A hand-worked clamp has an inner disc that turns inside an outer one, through 29 degrees and under load. This part is the bearing between them, at the centre. Tube stock passes through it.

- Both discs are steel, 6 mm thick, with 116 mm bores and a 2 mm gap between their faces.
- It stays fixed in the inner disc and turns in the outer.
- Radial load while turning: 900 N.
- At least 95 mm must stay open for the tube.
- Metal dust from plasma cutting gets everywhere, and nobody will oil it.
- Two a machine, 60 a year.

Slow turning, dust and no oil suit cast iron on steel: its graphite lubricates, and dust doesn't embed in it as it would in plastic. Cored bar leaves little to cut away, and both seats and the bore are turned in one chucking, so they share an axis.

The fixed end is 116.12 mm, a 0.12 mm press in the inner disc. The running end is turned to 115.85 mm, 0.15 mm under the outer disc's bore. The press squeezes so thin a ring by nearly the whole 0.12 mm, and the running end close beside it shrinks by about 0.1 mm, so the play in place is about 0.25 mm. The bush still turns freely. A 126 mm flange between them, 1.2 mm thick, stops the bush as it goes in and leaves 0.8 mm to the outer disc.

The bush is 13.2 mm long, so it ends inside the outer disc with 5.2 mm engaged, of which 4.7 mm bears and the rest is lead-in. The pressure is 900 / (115.85 x 4.7) = 1.65 MPa. The bore is 110 mm, leaving about 3 mm of wall. Both ends have a 0.5 mm lead-in.

The model, in build123d:

```python
"""Centre bush."""

from build123d import *

LEAD_IN = 0.5
PLATE = 6
CAM_X = 130
BORE_D, BUSH_D, BUSH_FLANGE_D, BUSH_PRESS, BUSH_PLAY = 110, 116, 126, 0.12, 0.15
CAGE_X = 122
DISC_GAP = CAM_X - CAGE_X - PLATE


def half_section(points):
    """The profile of a round piece: radius, height."""
    with BuildSketch(Plane.XZ) as profile:
        Polygon(*points, align=None)
    return profile.sketch


BUSH_FLANGE = DISC_GAP - 0.8
BUSH_LENGTH = 2 * PLATE + BUSH_FLANGE

seat, journal, flange = (BUSH_D + BUSH_PRESS) / 2, (BUSH_D - BUSH_PLAY) / 2, PLATE + BUSH_FLANGE
with BuildPart() as part:
    pressed = [(BORE_D / 2, 0), (seat - LEAD_IN, 0), (seat, LEAD_IN), (seat, PLATE), (BUSH_FLANGE_D / 2, PLATE)]
    running = [(BUSH_FLANGE_D / 2, flange), (journal, flange), (journal, BUSH_LENGTH - LEAD_IN), (journal - LEAD_IN, BUSH_LENGTH), (BORE_D / 2, BUSH_LENGTH)]
    revolve(half_section(pressed + running), Axis.Z)

result = part.part
```
